A stacker's fork hangs from the carriage's upper bar and leans on the lower one. If its tip catches on a rack beam while coming down, the fork's foot swings forward, and a catch on the fork must hold it to the lower bar.

Datum: the carriage's front face, and the lower edge of the lower bar.
- The bar is 25 mm thick. Its lip, 16 thick, points down 12 mm, with a ledge behind it.
- The fork is 100 mm wide, its back on the datum face, and slides sideways along the bar.
- The catch carries no weight and must not rub under the lip.
- Pull: about 4 kN forward.
- A fixed leg socket stands 33.5 mm behind the datum face. The catch comes down past it on every lowering, and roller play may bring it 3 mm nearer.
- Yearly need: 800.

What limits this catch is the socket behind it, not the load. I keep its back flush with the bar's, 25 mm from the face. That leaves 8.5 mm to the socket, or 5.5 with the rollers' play. The lower rear edge has a 4 mm chamfer, so that a swaying carriage is led past the socket's top and doesn't land on it.

Inside those 25 mm the lip takes 16 and its play 0.5, so the finger is 8.5 mm thick. It is 80 mm wide and sees 4,000 × 6.3 / 963 = 26 MPa at its root, which is ample in S355.

The finger rises 11.5 mm from its seat. The hook is fitted with the seat 1 mm below the lip, so it never carries the fork's weight and still overlaps the lip by 10.5 mm. The body below is 18.5 mm high, for the weld to the fork. It is sawn from bar, and the step is milled.

The part in CadQuery (millimetres):

```python
"""Lower hook, drawn upside down: +z points down on the truck. x = 0 is the carriage's front face, +x points forward, and z = 0 is the seat, 1 mm below the lower bar's edge."""

import cadquery as cq

CARRIAGE_T = 25
LIP_T, LIP_H = 16, 12
HOOK_W = 80
LOW_HOOK = 18.5
HOOK_LEAD_IN = 4  # the lower hook is flush with its bar's back, and passes the leg socket with 8.5


def hook(depth, height):
    """Its seat faces the lip at z = 0, and its finger reaches toward -z behind the lip."""
    return (
        cq.Workplane("XZ")
        .polyline([
            (0, 0),
            (0, height),
            (-depth, height),
            (-depth, 0.5 - LIP_H),
            (-LIP_T - 0.5, 0.5 - LIP_H),
            (-LIP_T - 0.5, 0),
        ])
        .close()
        .extrude(HOOK_W / 2, both=True)
    )


result = hook(CARRIAGE_T, LOW_HOOK).edges("<X and >Z").chamfer(HOOK_LEAD_IN)
```
